Wanted: the propeller that turns clockwise, seen from above, on a camera quadcopter. Two per aircraft, 60,000 a year. An anticlockwise one exists as well, and owners must be able to tell them apart.

Heights are from the hub's underside, on the rotor axis. A hexagon, 5.5 mm across flats, drives the hub from 0 to 4 mm, and the hub seats on its end. A 2.99 mm shaft runs on to 11.1 mm. A 5 mm washer and an M2 nut clamp the hub at 12.5 mm. A spinner with a 12.8 mm bore, 3 mm deep, sits on the same face and needs centring.

Thrust: 2.1 N at 4,300 rpm for no more than 30 mN m, and 3.4 N at 5,450 rpm for 48 mN m. The next rotor's axis is 254.6 mm away, and the discs may not overlap. The pod's neck, about 20.5 mm across, ends 2 mm below the hub. Expect grass strikes.

Power decides this part: the larger the disc, the less power for the same thrust, and so the less torque at a given speed. Two blades reach 122 mm radius, which leaves about 11 mm between neighbouring discs.

The blade angle falls from 30° at the root to 9° at the tip, since the tip moves faster through the same air. Seen from above, the blade is widest, about 26 mm, at 36 mm radius and narrows to 12 mm. Thickness, measured upright, runs from 2.7 mm where the root ends to 1.4 mm at the tip, with 0.8 mm edges so that they fill. The thrust figures need a test stand.

ABS is injection moulded in one piece. The hub is 16.5 mm across and cored from below between four ribs, to avoid a thick lump. If the blades met the hub in sharp corners, a grass strike could crack the ABS there and throw a blade. So each blade grows out of an oval root, about 4 mm thick at the hub, which meets the hub in a 1 mm radius all round and sinks into the blade at a shallow angle by 14 mm radius. How hard a strike it then bears needs a test. The hexagonal socket has 0.1 mm of play, because it only drives; the 3 mm bore above it is reamed and centres the propeller over 7 mm of shaft.

A 12.6 mm spigot on top centres the spinner. One raised pip on each blade marks the clockwise hand.

The part in CadQuery (millimetres):

```python
"""Propeller CW. The hub's underside, from which the brief counts heights, lies at z = 23.5."""

import math
import cadquery as cq

PIP_W, PIP_H, PIP_PITCH = 1.6, 0.5, 3  # one pip marks a clockwise propeller and its pod, two an anticlockwise one
HEX_FLATS, HEX_L, HEX_PLAY = 5.5, 4, 0.1  # the gear's hub ends in a hexagon that drives the propeller
HUB_D, HUB_BOTTOM, HUB_TOP, SPIGOT_D, SPIGOT_H = 16.5, 23.5, 36, 12.6, 3
HUB_BOSS_D, HUB_BORE, HUB_SEAT = 8.6, 3, HUB_BOTTOM + HEX_L
BLADE = [(6.8, 4, -4, 30, 3, 32.6), (14, 6.8, -8.5, 26, 2.7, 33.2), (24, 9.8, -13, 22, 2.4, 33.6), (36, 11, -14.8, 19, 2.2, 33.6),
         (52, 10.6, -13.6, 16, 2, 33.2), (70, 9.7, -11.4, 13.5, 1.8, 32.8), (88, 8.7, -9.2, 11.5, 1.6, 32.4),
         (105, 7.8, -7.2, 10, 1.5, 32), (122, 6.8, -5.4, 9, 1.4, 31.7)]
BLADE_EDGE, TIP_R = 0.8, 3  # edges thick enough to fill
# Each blade grows out of an oval: radius, middle (y, z), half length, half height, angle
ROOT = [(5, (0.05, 30.75), 4.75, 2.6, 31), (14, (-0.95, 29.65), 8, 0.5, 26)]
ROOT_R = 1  # all round the oval, where a grass strike would crack a sharp corner


def lean(height, angle):
    return abs(height) * math.tan(math.radians(angle))


def turned(part, angle):
    return part.rotate((0, 0, 0), (0, 0, 1), angle)


def post(d, z0, z1, draft=0.5):
    """A round boss or core pin, d across at z0, that narrows toward z1."""
    radii = (d / 2, d / 2 - lean(z1 - z0, draft))[::1 if z1 > z0 else -1]
    return cq.Workplane(obj=cq.Solid.makeCone(*radii, abs(z1 - z0), cq.Vector(0, 0, min(z0, z1))))


def pin(d, z0, z1):
    return cq.Workplane("XY", origin=(0, 0, z0)).circle(d / 2).extrude(z1 - z0)


def block(length, width, z0, z1, draft=1.0):
    """A rib, pad or window, length x width at z0, that narrows toward z1."""
    less = lean(z1 - z0, draft)
    return (
        cq.Workplane("XY", origin=(0, 0, z0))
        .rect(length, width)
        .workplane(offset=z1 - z0)
        .rect(length - 2 * less, width - 2 * less)
        .loft(ruled=True)
    )


def hexagon(flats, z0, z1, draft=0.5):
    """A hexagonal peg or socket, flats across at z0, that narrows toward z1."""
    less = lean(z1 - z0, draft)
    corners = 1 / math.cos(math.radians(30))  # size over corners for each mm over flats
    return (
        cq.Workplane("XY", origin=(0, 0, z0))
        .polygon(6, flats * corners)
        .workplane(offset=z1 - z0)
        .polygon(6, (flats - 2 * less) * corners)
        .loft(ruled=True)
    )


def camber_line(row):
    """Trailing edge, crown and leading edge of a blade section, as (y, z)."""
    r, lead, trail, angle, thick, z = row
    drop = (lead - trail) * math.tan(math.radians(angle))
    return (trail, z - drop), (0.58 * lead + 0.42 * trail, z - 0.42 * drop + 0.045 * (lead - trail)), (lead, z)


def blade(pips):
    sections = []
    for row in BLADE:
        top, under = ([(y, z + side * t / 2) for (y, z), t in zip(camber_line(row), (BLADE_EDGE, row[4], BLADE_EDGE))] for side in (1, -1))
        sections.append(
            cq.Workplane("YZ", origin=(row[0], 0, 0))
            .spline(top)
            .lineTo(*under[2])
            .spline([under[1], under[0]], includeCurrent=True)
            .close()
            .val()
        )
    part = cq.Workplane(obj=cq.Solid.makeLoft(sections))
    r, lead, trail = BLADE[-1][:3]
    plan = (  # rounds the tip
        cq.Workplane("XY")
        .polyline([(0, -40), (r - 12, trail - 3), (r - 0.1, trail + 0.5), (r - 0.1, lead - 0.5), (r - 12, lead + 3), (0, 40)])
        .close()
        .extrude(HUB_TOP + 5)
        .edges("|Z and >X")
        .fillet(TIP_R)
    )
    part = part.intersect(plan)
    r, thick, crown = BLADE[2][0], BLADE[2][4], camber_line(BLADE[2])[1][1]
    for n in range(pips):
        pip = block(PIP_W, PIP_W, crown, crown + thick / 2 + PIP_H, 3)
        part = part.union(pip.translate((r + 1 + n * PIP_PITCH, 0, 0)))
    return part


def roots():
    """The blades' oval roots, with their radius, on a plain core that lies just under the hub's drafted skin."""
    oval = cq.Workplane("YZ")
    for r, middle, length, height, angle in ROOT:
        oval = (
            oval.copyWorkplane(cq.Workplane("YZ", origin=(r, 0, 0)))
            .moveTo(*middle)
            .ellipse(length, height, rotation_angle=angle)
        )
    oval = oval.loft(ruled=True)
    return (
        turned(pin(HUB_D - 0.25, HUB_BOTTOM + 0.5, HUB_TOP - 0.5), 90)
        .union(oval)
        .union(turned(oval, 180))
        .edges()
        .filter(lambda e: 5 < abs(e.Center().x) < 9)
        .fillet(ROOT_R)
    )


HUB_WAIST = (HUB_BOTTOM + HUB_TOP) / 2


def anticlockwise_propeller(pips):
    one_blade = blade(pips)
    propeller = (
        post(HUB_D, HUB_WAIST, HUB_BOTTOM, 1)
        .union(post(HUB_D, HUB_WAIST, HUB_TOP, 1))
        .union(roots())
        .union(one_blade)
        .union(turned(one_blade, 180))
    )
    # the hub is cored from below, between four ribs
    rib = block(HUB_D, 1.1, HUB_BOTTOM + 1, HUB_TOP, -0.7)
    core = (
        post(HUB_D - 3.4, HUB_BOTTOM, HUB_TOP - 1.8, 0.6)
        .cut(post(HUB_BOSS_D, HUB_BOTTOM, HUB_TOP, -0.6))
        .cut(rib)
        .cut(turned(rib, 90))
    )
    spigot = pin(SPIGOT_D, HUB_TOP, HUB_TOP + SPIGOT_H).faces(">Z").edges().chamfer(0.3)
    flats = HEX_FLATS + HEX_PLAY  # the gear's hexagon drives it, and the shaft centres it over 7 mm
    return (
        propeller.cut(core)
        .union(spigot)
        .cut(post(SPIGOT_D - 3, HUB_TOP, HUB_TOP + SPIGOT_H, -2))
        .cut(hexagon(flats, HUB_BOTTOM, HUB_SEAT))
        .cut(hexagon(flats + 0.6, HUB_BOTTOM, HUB_BOTTOM + 0.4, 45))
        .cut(pin(HUB_BORE, HUB_SEAT, HUB_TOP))
    )


result = anticlockwise_propeller(pips=1).mirror("XZ")
```
